This link is the bone of a walking toy's left shin. Positions are mm from the knee axis; "out" is from the link's own middle plane.

- Knee: a 3 mm steel pin that turns with the link, between thigh walls at −5.8 and +2.4 out.
- Drive: a 4.4 mm crank pin circles at 2.4 mm radius about a point 5.9 rearward and 20.5 above. It must rock the link. That is the place as drawn: the thigh swings as the crank turns, and carries the knee axis up to 6.4 forward and 3.4 rearward of there.
- Ankle: a 2 mm pin, 5.9 rearward and 43 below, between the foot's lugs at −6.9 and +9.7 out.
- The shin's shells are screwed together through the link, with 3.8 mm noses 1.3 rearward and 13.5 below, and 3.5 rearward and 29.5 below. The knee pin locates the shells.
- A coil spring, 4.8 mm across, pushes up on the link 6.0 behind and 2.1 below the ankle, leaning 20° rearward. Its axis is 1.4 out.
- A rib across the foot, from 1.0 ahead of the ankle to 0.4 behind it and with its top 6.5 below, is there for the link to stop against.
- Ankle loads: 90 N along the leg, 25 N sideways, 40 N fore and aft.
- 200,000 a year.

Sideways load shapes the lower end. Below the lower screw the link stands alone, and 25 N at the ankle acts 13.5 mm away. A plain 2.6 mm plate would see 66 MPa beside the screw hole, about where acetal yields. A rib 1.5 mm thick and 4 mm high brings that down to 25 MPa.

The top is an open fork, 4.65 mm wide, so the crank pin can rock the link and slide along it. Its tines taper from 4.0 to 1.8 mm, as the bending does.

The knee hub is 8.0 mm long and grips its pin by 0.06 mm. The ankle hub is 16.2 mm long and fills the room between the lugs, so the foot can't tilt much. The screw holes are slots, 0.4 mm longer toward the knee, so they don't fight the knee pin over where the shells sit.

A spur with a 2 mm peg holds the spring, and a short tail limits how far the foot turns. Acetal suits the sliding fork. The mould parts in the middle plane.

The part in build123d (millimetres):

```python
"""Left front link.

X runs rearward from the crank's axis, Y up from the floor, Z outward from the link's middle plane. The knee axis is at X -5.9, Y 63.5.
LINK_Z, LEG_SEAM and FOOT_X are measured outward from the toy's middle.
"""

import cmath
import math
from functools import cache
from build123d import *

def onward(start, length, lean):
    """The point at that distance from another, so many degrees off the vertical."""
    return (start[0] + length * math.sin(math.radians(lean)), start[1] + length * math.cos(math.radians(lean)))


BOSS_DRAFT = 0.6
SPIGOT_D = 3.8
SLIP, PLAY, RUN = 0.1, 0.1, 0.25  # on the diameter: a piece that is located, a bearing on a steel pin, plastic that runs on plastic
TIGHT = 0.06
SHAFT_D = 2.0
CRANK, HIP, KNEE, ANKLE = (0, 84), (-4, 97.2), (-5.9, 63.5), (0, 20.5)
MODULE, STAGES = 0.5, [(9, 25), (9, 29), (9, 31), (10, 33)]  # pinion and wheel, from the motor to the crankshaft
CENTRES = [MODULE * sum(stage) / 2 for stage in STAGES]
ROD = onward(CRANK, CENTRES[3], 49)
HEEL = (12, 17)
CRANK_ANGLE, HIP_THROW, KNEE_THROW = 308, 2.0, 2.4
CRANK_PIN_D = 4.4
LINK_Z = 23.8
LINK_T = 2.6
SHIN_SCREWS, SHIN_SLOT = [(-4.6, 50), (-2.4, 34)], 0.4
LINK_W, LINK_WEB, TINE_W = 4.4, [(2.2, 21), (3, 28), (3, 54), (1.8, 58), (1.8, 68), (3, 74)], (4.0, 1.8)  # the web stiffens the knee; tines at root and tip
LINK_FLANGE = ([(0.6, 21), (2.1, 28), (2.1, 53)], 1.5, 4.0)  # path, width and height: it stiffens the ankle sideways
KNEE_PIN_D = 3.0
KNEE_HUB = (5.4, 8.0)
ANKLE_SPRING = dict(wire=0.5, outer=4.8, active_coils=8, free_length=14.8, fitted_length=10.0)
ANKLE_SPRING_AT, SPRING_PEG_H, SPUR_T = (2.6, 9, -20), 2.0, 2.8  # its seat on the sole, and its lean
ANKLE_STOP = [(-1.9, 20), (-5.8, 13), (-4.2, 12.4), (1, 19)]
LEG_SEAM = (26.3, -0.066)
FOOT_X = 25.2
LUG_X = (8.3, 10)


def tan(degrees):
    return math.tan(math.radians(degrees))


def level(seam, y):
    """Z of a parting plane at height y."""
    return seam[0] + seam[1] * y


def spot(at, u, s):
    """A point given across and along a slanted axis."""
    p = complex(at[0], at[1]) + complex(u, s) * cmath.rect(1, math.radians(at[2]))
    return (p.real, p.imag)


def slanted(at, points):
    return [spot(at, *p) for p in points]


def flipped(points):
    return [(-x, y) for x, y in reversed(points)]


def whole(points):
    """A symmetric outline from its one side."""
    return points + [p for p in flipped(points) if p[0]]


def grown(points, by):
    """A polygon with each side moved outward."""
    p = [complex(*q) for q in points]
    way = math.copysign(1, sum((a.conjugate() * b).imag for a, b in zip(p, p[1:] + p[:1])))
    out = [-1j * way * (b - a) / abs(b - a) for a, b in zip(p, p[1:] + p[:1])]
    corners = [q + by * (m + n) / (1 + (m * n.conjugate()).real) for q, m, n in zip(p, out[-1:] + out, out)]
    return [(q.real, q.imag) for q in corners]


def flat(corners):
    return Face(Wire.make_polygon(corners))


def prism(points, z0, z1, draft=0.0):
    """A polygon drawn at z0 and carried to z1; it narrows on the way by its draft."""
    a = [Vector(*p, z0) for p in points]
    b = [Vector(*p, z1) for p in grown(points, -abs(z1 - z0) * tan(draft))]
    return Solid(Shell([flat(a), flat(b), *(flat([a[k - 1], a[k], b[k], b[k - 1]]) for k in range(len(a)))]))


def post(at, d, z0, z1, draft=BOSS_DRAFT):
    """A round boss or hole of diameter d at z0; it narrows toward z1 by its draft."""
    plane, high = Plane((*at, z0), x_dir=(0.6, 0.8, 0), z_dir=(0, 0, z1 - z0)), abs(z1 - z0)
    return Solid.make_cone(d / 2, d / 2 - high * tan(draft), high, plane) if draft else Solid.make_cylinder(d / 2, high, plane)


def turned(profile, at=(0, 0)):
    """A solid of revolution about Z from its outline (radius, z), closed to the axis at both ends."""
    corners = [(0, profile[0][1]), *profile, (0, profile[-1][1])]
    return Solid.revolve(flat([(at[0] + 0.6 * r, at[1] + 0.8 * r, z) for r, z in corners]), 360, Axis((*at, 0), (0, 0, 1)))


def bore(d, z0, z1, at=(0, 0), lead=0.2):
    """A shaft's hole with a lead-in at both mouths."""
    return turned([(d / 2 + lead + 0.05, z0 - 0.05), (d / 2, z0 + lead), (d / 2, z1 - lead), (d / 2 + lead + 0.05, z1 + 0.05)], at)


def crank_pin(throw, turn=0):
    return complex(*CRANK) + cmath.rect(throw, math.radians(CRANK_ANGLE + turn))


def ray(pivot, toward, length):
    """The point at that distance from a pivot, toward another."""
    p = complex(*pivot) + cmath.rect(length, cmath.phase(toward - complex(*pivot)))
    return (p.real, p.imag)


def leg_pose(turn):
    """The angles of thigh, shin, foot and strut when the crank has turned on by so many degrees."""
    hip, knee, ankle, rod, heel = (complex(*p) for p in (HIP, KNEE, ANKLE, ROD, HEEL))
    thigh = cmath.phase((crank_pin(HIP_THROW, turn) - hip) / (crank_pin(HIP_THROW) - hip))
    knee_now = hip + (knee - hip) * cmath.rect(1, thigh)
    shin = cmath.phase((crank_pin(KNEE_THROW, turn) - knee_now) / (crank_pin(KNEE_THROW) - knee))
    ankle_now = knee_now + (ankle - knee) * cmath.rect(1, shin)
    arm, span = abs(heel - ankle), rod - ankle_now
    foot = cmath.phase(span) - math.acos((arm**2 + abs(span) ** 2 - abs(heel - rod) ** 2) / (2 * arm * abs(span))) - cmath.phase(heel - ankle)
    strut = cmath.phase((ankle_now + (heel - ankle) * cmath.rect(1, foot) - rod) / (heel - rod))
    return [math.degrees(a) for a in (thigh, shin, foot, strut)]


SPUR_AT = spot(ANKLE_SPRING_AT, 0, ANKLE_SPRING["fitted_length"])
KNEE_Z = level(LEG_SEAM, KNEE[1])


def slot(ends, width, z0, z1, draft=0.0):
    a, b = Vector(*ends[0]), Vector(*ends[1])
    with BuildPart() as cut:
        with BuildSketch(Plane.XY.offset(z0)):
            with Locations((a + b) / 2):
                SlotCenterToCenter((b - a).length, width, rotation=math.degrees(math.atan2((b - a).Y, (b - a).X)))
        extrude(amount=z1 - z0, taper=draft)
    return cut.part


def bar(path, *widths):
    """The outline of a bar that follows a path, with one width or one at each corner."""
    corners = [(complex(*at), wide / 2) for at, wide in zip(path, widths * len(path))]
    with BuildSketch() as outline:
        for (a, ra), (b, rb) in zip(corners, corners[1:]):
            ahead, splay = (b - a) / abs(b - a), cmath.rect(1, math.acos((ra - rb) / abs(b - a)))
            points = [a + ra * ahead / splay, b + rb * ahead / splay, b + rb * ahead, b + rb * ahead * splay, a + ra * ahead * splay, a - ra * ahead]
            p = [(q.real, q.imag) for q in points]
            with BuildLine():
                Line(p[0], p[1])
                ThreePointArc(*p[1:4])
                Line(p[3], p[4])
                ThreePointArc(p[4], p[5], p[0])
            make_face()
    return outline.sketch


@cache
def make_left_front_link():
    reach = [abs(crank_pin(KNEE_THROW, turn) - complex(*spot((*HIP, leg_pose(turn)[0]), KNEE[0] - HIP[0], KNEE[1] - HIP[1]))) for turn in range(0, 360, 10)]
    fork_at = (*KNEE, math.degrees(cmath.phase(crank_pin(KNEE_THROW) - complex(*KNEE))) - 90)
    near, far, gap = min(reach) - 0.4, max(reach) + 1.2, CRANK_PIN_D + RUN
    root, tip = (gap / 2 + w for w in TINE_W)
    hub = [FOOT_X - LINK_Z + way * (LUG_X[0] - 0.2) for way in (-1, 1)]
    knee = [KNEE_Z - LINK_Z + way * KNEE_HUB[1] / 2 for way in (-1, 1)]
    shelf = [(-2.8, 0), (-1.1, 0), (-0.6, -SPRING_PEG_H), (0.6, -SPRING_PEG_H), (1.1, 0), (2.6, 0), (2.6, 1.6)]
    spur = [(ANKLE[0], ANKLE[1] - 1.8), *slanted((*SPUR_AT, ANKLE_SPRING_AT[2]), shelf), (ANKLE[0], ANKLE[1] + 2.2)]
    with BuildPart() as link:
        with BuildSketch():
            add(bar([KNEE, *SHIN_SCREWS, ANKLE], LINK_W))
            Polygon(ANKLE, *LINK_WEB, KNEE, align=None)
            Polygon(*slanted(fork_at, whole([(LINK_W / 2, 0), (root, near - 1.5), (root, near + 0.5), (tip, far)])), align=None)
            with Locations(KNEE, *SHIN_SCREWS):
                Circle(3.1)
            add(bar(slanted(fork_at, [(0, near), (0, far)]), gap), mode=Mode.SUBTRACT)
        extrude(amount=LINK_T / 2, both=True)
        extrude(bar(*LINK_FLANGE[:2]), amount=LINK_T / 2 + LINK_FLANGE[2], dir=(0, 0, 1), taper=1)
        for body in (prism(spur, 0, SPUR_T), prism(ANKLE_STOP, 0, SPUR_T - 0.4), *(post(ANKLE, 4.8, 0, end) for end in hub), *(post(KNEE, KNEE_HUB[0], 0, end) for end in knee)):
            add(body)
        add([bore(SHAFT_D + PLAY, *hub, ANKLE, 0.3), bore(KNEE_PIN_D - TIGHT, *knee, KNEE, 0.3)], mode=Mode.SUBTRACT)
        for at in SHIN_SCREWS:  # the knee pin locates the shin, so the holes for its spigots are slots that point to the knee
            ends, wide = [ray(at, complex(*KNEE), way * SHIN_SLOT / 2) for way in (1, -1)], SPIGOT_D + SLIP + 0.05
            add([slot(ends, wide, -LINK_T, LINK_T), slot(ends, wide + 0.8, -LINK_T / 2 - 0.1, 0.4 - LINK_T / 2, 45)], mode=Mode.SUBTRACT)
    return link.part


result = make_left_front_link()
```
